Three of these parts make the sides of a stand's triangular base tray, and each joins two corner plates.

- The corner plates stand upright, 120 degrees apart, with flat inner faces 262 mm from the stand's axis. Each is 124 mm wide and 80 mm high.
- A leg 25 mm wide rises from the middle of each plate's inner face; stay clear of it.
- A floor sheet lies underneath, its edge 180 mm from the axis.
- Both ends are joined to the plates over their full height.
- Take a push of 200 N along the part when the stand is shoved at a corner.
- Twelve are needed a year, for indoor use.

The plates are 80 mm high, so a box section of 20 x 80 x 1.5 mm gives a seam over their full height with little weight. In S235 it welds readily. A push of 200 N along about 290 mm² of section is under 1 MPa; the shape is set by the seams.

The part runs 174 mm from the axis on its centre line, where it is 404 mm long. It meets each plate at a slant, so both ends are sawn 30 degrees off square, with the longer face inward. A square end would leave a gap of 20 x tan 30° = 11.5 mm at one face.

Each end lands 38 to 61 mm from the plate's middle. That keeps it on the plate, whose edge is at 62 mm, and well clear of the leg.

The model, in CadQuery:

```python
"""Tray side, drawn about its own middle with its length along z; y is up, and the stand's axis lies 174 mm away toward -x."""

from math import cos, radians, sin, tan
import cadquery as cq

TRAY_CORNER = 262
TRAY_SIDE = 184
TRAY_TUBE = (20, 80, 1.5)
TRAY_L = 2 * (TRAY_CORNER - (TRAY_SIDE - TRAY_TUBE[0] / 2) * cos(radians(60))) / sin(radians(60))


def box_section(size, length):
    w, h, wall = size
    outer = cq.Workplane("XY").box(w, h, length).edges("|Z").fillet(2 * wall)
    inner = cq.Workplane("XY").box(w - 2 * wall, h - 2 * wall, length).edges("|Z").fillet(wall)
    return outer.cut(inner)


lean = TRAY_TUBE[0] * tan(radians(30))
w, end = TRAY_TUBE[0], TRAY_L / 2
mitre = (
    cq.Workplane("XZ")
    .polyline([(-w, -end - lean), (w, lean - end), (w, end - lean), (-w, end + lean)])
    .close()
    .extrude(TRAY_TUBE[1], both=True)
)
side = box_section(TRAY_TUBE, TRAY_L + 2 * lean).intersect(mitre)

result = side
```
